Two circular connectors stand on a motor's casing, and the joint under each flange must keep out dust and wash water (IP65) with the casing at up to 125 °C. The flange is 38 mm square with 4 mm corners, has M3 screws 29.4 mm apart both ways in blind threads with 3.6 mm mouths, and a 28 mm body passes through its centre. One milled seat has a 29 mm hole and the other a square opening 32 mm across the flats, with a 6 mm boss round the screw in each corner; the narrower seat is 39.4 mm wide. Each motor takes two, so 4,800 are used a year.

One flat gasket serves both seats. It is cut from 1 mm FKM sheet, which bears 125 °C where nitrile rubber would harden, and a steel-rule die is cheap enough for 4,800 a year.

The outline is 39 mm square with 4 mm corners, so it covers the whole flange and still lies on the narrower seat. The 29 mm hole clears the connector's body by 0.5 mm all round. On the wider opening, 3 mm of rubber remains pinched between flange and seat at the middle of each side: (38 − 32) / 2. Four 3.2 mm holes pass the screws; their threads are blind, so water that creeps under a screw's head can get in only across the rubber round the hole. That path is shortest on the wider opening's bosses, where (6 − 3.6) / 2 = 1.2 mm of rubber is pinched round the thread's mouth, right beside the screw that presses it. The screws press the sheet to 0.85 mm, a squeeze of 15%.

The part in build123d (millimetres):

```python
"""Receptacle gasket."""

import math
from build123d import *

def polar(radius, angle):
    return radius * math.cos(math.radians(angle)), radius * math.sin(math.radians(angle))


def turned_by(point, angle):
    c, s = polar(1, angle)
    return point[0] * c - point[1] * s, point[0] * s + point[1] * c


def around(point, count):
    """The point and its copies at even steps about the axis."""
    return [turned_by(point, 360 * k / count) for k in range(count)]


SOCKET_PITCH = 29.4
SOCKET_SCREWS = around((SOCKET_PITCH / 2, SOCKET_PITCH / 2), 4)
SOCKET_HOLE_D, SOCKET_SCREW_HOLE = 29, 3.2
GASKET_W = 39
GASKET_CORNER = 4
GASKET_T = 1

with BuildPart() as gasket:
    with BuildSketch():
        RectangleRounded(GASKET_W, GASKET_W, GASKET_CORNER)
        Circle(SOCKET_HOLE_D / 2, mode=Mode.SUBTRACT)
        with Locations(SOCKET_SCREWS):
            Circle(SOCKET_SCREW_HOLE / 2, mode=Mode.SUBTRACT)
    extrude(amount=GASKET_T)

result = gasket.part
```
